- Drives the output wheel of a servo, and carries a larger wheel on its upper end.
- Datum: the pinion's lower end.
- Output wheel: steel, 33 teeth, module 0.5, 20°, shift −0.4, at 11.0 centres, toothed from −0.1 to 4.0. Tooth force 273 N at stall.
- Upper wheel: 2.0 thick, lower face at 4.5, to be joined for good. It brings 0.75 N·m.
- Both turn freely on a fixed hardened pin, Ø2.00. Together the two meshes press on it with about 385 N.
- A fixed brass face is at 6.7 above. Another gear's end lies 0.05 below the datum. Both may rub.
- Up to 190 rpm, in EP grease.
- 100,000 a year.

The 33-tooth wheel at 11.0 centres calls for 11 teeth of module 0.5. A shift of +0.4 strengthens them and leaves (4.65 − 2.03) / 2 = 1.3 of metal round the pin.

At 273 N the teeth need a hard surface, so the pinion is 16MnCr5, case-hardened. The tips are cut to 0.9 modules. That keeps them wide enough for a soft core, where a narrower tip could harden right through and chip.

It is 6.6 long, which leaves 0.1 to the brass face. The lower 4.5 carries full teeth. The upper 2.1 is turned down to Ø5.9, and the hob runs from end to end, so this seat has teeth too. The wheel rests on the step and is driven by tooth shape.

The bore is reamed to Ø2.03 before hardening. Its mouths take up 0.3 at each end; over the 6.0 between them the pin sees 385 / (2 × 6.0) = 32 MPa, which greased hard steel takes at this speed. Both mouths are opened to Ø2.37.

The part in build123d (millimetres):

```python
"""Third pinion."""

import math
from collections import namedtuple
from build123d import *

lead_in = 0.3
pressure_angle, shift = 20, 0.4
backlash = 0.015
topped = 0.9  # a hardened pinion's addendum in modules: its tips are wide enough to keep a soft core
Gear = namedtuple("Gear", "module teeth shift backlash addendum", defaults=(backlash, 1))
third_pinion = Gear(0.5, 11, shift, addendum=topped)


def tip_d(gear):
    return gear.module * (gear.teeth + 2 * gear.addendum + 2 * gear.shift)


def root_d(gear):
    return gear.module * (gear.teeth - 2.5 + 2 * gear.shift)


pin_d = 2
pin_play = 0.03
pin_bore = pin_d + pin_play
bore_lead = 0.17  # a bore's mouth widens so much a side, at 30 degrees
gear_chamfer = 0.1
third_len = 6.6
third_seat_d = 5.9
third_seat_len = 2.1


def polar(r, angle):
    return r * math.cos(angle), r * math.sin(angle)


def half_tooth(gear, r):
    """Half the angle that an involute tooth spans at radius r."""
    a = math.radians(pressure_angle)
    b = math.acos(min(gear.module * gear.teeth / 2 * math.cos(a) / r, 1))
    at_pitch = (math.pi / 2 + 2 * gear.shift * math.tan(a) - gear.backlash / gear.module) / gear.teeth
    return at_pitch + (math.tan(a) - a) - (math.tan(b) - b)


def flank_radii(gear, outer, count):
    """Radii along a flank, from the root fillet outward."""
    foot = root_d(gear) / 2 + 0.22 * gear.module
    return [foot + (outer - foot) * k / (count - 1) for k in range(count)]


def tooth_gaps(gear):
    """All the gaps of a gear; a tooth stands on +x."""
    pitch, radii = 2 * math.pi / gear.teeth, flank_radii(gear, tip_d(gear) / 2 + 0.02, 7)
    near = [polar(r, half_tooth(gear, r)) for r in radii]
    far = [polar(r, pitch - half_tooth(gear, r)) for r in radii]
    with BuildSketch() as gap:
        with BuildLine():
            Spline(near)
            Polyline(near[-1], polar(radii[-1] + gear.module, pitch / 2), far[-1])
            Spline(far[::-1])
            ThreePointArc(far[0], polar(root_d(gear) / 2, pitch / 2), near[0])
        make_face()
    with BuildSketch() as gaps:
        with PolarLocations(0, gear.teeth):
            add(gap.sketch)
    return gaps.sketch


def half_section(points):
    """A turned piece's half section from (diameter, z) points."""
    with BuildSketch(Plane.XZ) as section:
        Polygon(*[(d / 2, z) for d, z in points], align=None)
    return section.sketch


def band(d, z0, z1, low=gear_chamfer, high=gear_chamfer):
    """(diameter, z) points of one outside diameter with its chamfers; negative chamfers open a bore's mouth."""
    start = [(d - 2 * low, z0), (d, z0 + abs(low))] if low else [(d, z0)]
    end = [(d, z1 - abs(high)), (d - 2 * high, z1)] if high else [(d, z1)]
    return start + end


third_pinion_outline = band(tip_d(third_pinion), 0, third_len - third_seat_len, high=0) + band(third_seat_d, third_len - third_seat_len, third_len, 0, lead_in)
gear = third_pinion
outline = third_pinion_outline

length, mouth = outline[-1][1], pin_bore + 2 * bore_lead
with BuildPart() as pinion:
    revolve(half_section([(pin_bore, lead_in), (mouth, 0), *outline, (mouth, length), (pin_bore, length - lead_in)]), Axis.Z)
    extrude(tooth_gaps(gear), length, mode=Mode.SUBTRACT)

result = pinion.part
```
